- Covers the box that carries a robot arm up and down on a lift. It must come off upward for service.
- Datum: front face of the steel arm plate, centre plane, underside of the floor plate.
- Arm plate: 8 thick, 415 wide, top edge at 198. It closes the front. M4 threads in its top edge, 4 behind the datum, at ±150.
- Floor plate: 415 wide, 8 thick, rear edge 246 behind the datum. M4 threads in that edge at height 4, at ±150.
- A conduit collar stands on top, centred 164 behind the datum and 157 to the right seen from the front, with four M4 screws on an 88 square. Conduits pass at (158, 165) with 54.5 and at (186, 133) with 21.5.
- Behind: with the lift down, the cabinet's upright wall stands 338 behind the datum, and its roof is higher than the hood.
- Load: the pull of the conduits and a leaning hand. Every kilogram rides on the lift.
- Quantity: 50 a year.

The plates inside carry the arm, so this is only a skin, and light weight counts. In 2 mm aluminium sheet it weighs about 1.5 kg; the same in steel would be about 4.5.

It is one blank, laser-cut and folded to a top, two sides and a back. The front stays open because the arm plate fills it. Outside it is 420 wide, 248 long and 200 high. That leaves 0.5 mm on each side of the 415 plates, enough to lift it off without a rattle.

Two screws from above and two from behind hold it, all reached from outside. With the lift down, the cabinet leaves only 90 behind the hood, so the rear two then need an angled key. Their holes lie 4 from an edge, because they must meet the middle of an 8 mm plate, so only 1.75 mm of sheet remains beside each. That is acceptable for a cover.

The conduits have clear bores in the top, and the collar's four screws spread their pull. The two screw holes next to the right side end only 2.75 mm from its bend, and folding would pull them out of round. So these two are left out of the blank and drilled 4.5 from above after folding, which is little work at 50 a year. The model shows the finished hood, with all four holes. White powder coat finishes it.

CAD program (CadQuery, mm):

```python
"""Carriage hood. Drawn with its open end, which the arm plate fills, toward +x.
The arm plate's front face is at x = 378; z = 0 is the hood's top, 200 above the floor plate's underside; +y is to the right seen from the front."""

import cadquery as cq

T = 2
BEND_R = 2
COLLAR_PITCH = 88
BOX_COLLAR = (-214, -157)
ARCH_BORES = [(-6, -8, 54.5), (22, 24, 21.5)]
BOX_X, BOX_Z, BOX_HALF, BOX_FLOOR_T, ARM_PLATE_T = (-378, -130), (1085, 1285), 210, 8, 8
CLEAR = {2.5: 2.9, 3: 3.4, 4: 4.5, 5: 5.5, 6: 6.6, 8: 9}


def tray(x0, x1, half, depth):
    """Sheet with its outer face at z = 0 and walls folded down, open at x1. The walls along x close the corners."""
    bend = BEND_R + T
    across = (
        cq.Workplane("YZ", origin=(x0 + bend, 0, 0))
        .moveTo(half, -depth)
        .vLineTo(-bend)
        .tangentArcPoint((-bend, bend))
        .hLineTo(-half + bend)
        .tangentArcPoint((-bend, -bend))
        .vLineTo(-depth)
        .hLine(T)
        .vLineTo(-bend)
        .tangentArcPoint((BEND_R, BEND_R))
        .hLineTo(half - bend)
        .tangentArcPoint((BEND_R, -BEND_R))
        .vLineTo(-depth)
        .close()
        .extrude(x1 - x0 - bend)
    )
    along = (
        cq.Workplane("XZ", origin=(0, half - bend, 0))
        .moveTo(x1, 0)
        .hLineTo(x0 + bend)
        .tangentArcPoint((-bend, -bend))
        .vLineTo(-depth)
        .hLine(T)
        .vLineTo(-bend)
        .tangentArcPoint((BEND_R, BEND_R))
        .hLineTo(x1)
        .close()
        .extrude(2 * (half - bend))
    )
    body = across.union(along)
    wall_height = depth - bend - 1
    for y in (-half, half - T):
        body = body.union(
            cq.Workplane("XY", origin=(x0, y, -depth)).box(x1 - x0, T, wall_height, centered=False)
        )
    return body.union(
        cq.Workplane("XY", origin=(x0, 0, -depth))
        .box(T, 2 * (half - T - 0.15), wall_height, centered=(False, True, False))
    )


high = BOX_Z[1] - BOX_Z[0]
BOX_FLOOR_POINTS = [(y, BOX_FLOOR_T / 2 - high) for y in (-150, 150)]
HOOD_TOP_POINTS = [(-BOX_X[0] - ARM_PLATE_T / 2, y) for y in (-150, 150)]

part = tray(-BOX_X[1], -BOX_X[0], BOX_HALF, high)

top = cq.Workplane("XY")
collar = cq.Workplane("XY", origin=(-BOX_COLLAR[0], -BOX_COLLAR[1], 0))
for x, y, d in ARCH_BORES:
    part = part.copyWorkplane(collar).pushPoints([(-x, -y)]).hole(d, T)

part = (
    part
    # the two screw holes at y = 201 are not in the blank: drill them after folding
    .copyWorkplane(collar)
    .rarray(COLLAR_PITCH, COLLAR_PITCH, 2, 2)
    .hole(CLEAR[4], T)
    .copyWorkplane(top)
    .pushPoints(HOOD_TOP_POINTS)
    .hole(CLEAR[4], T)
    .copyWorkplane(cq.Workplane("YZ", origin=(-BOX_X[1], 0, 0)))
    .pushPoints(BOX_FLOOR_POINTS)
    .circle(CLEAR[4] / 2)
    .cutBlind(T)
)

result = part
```
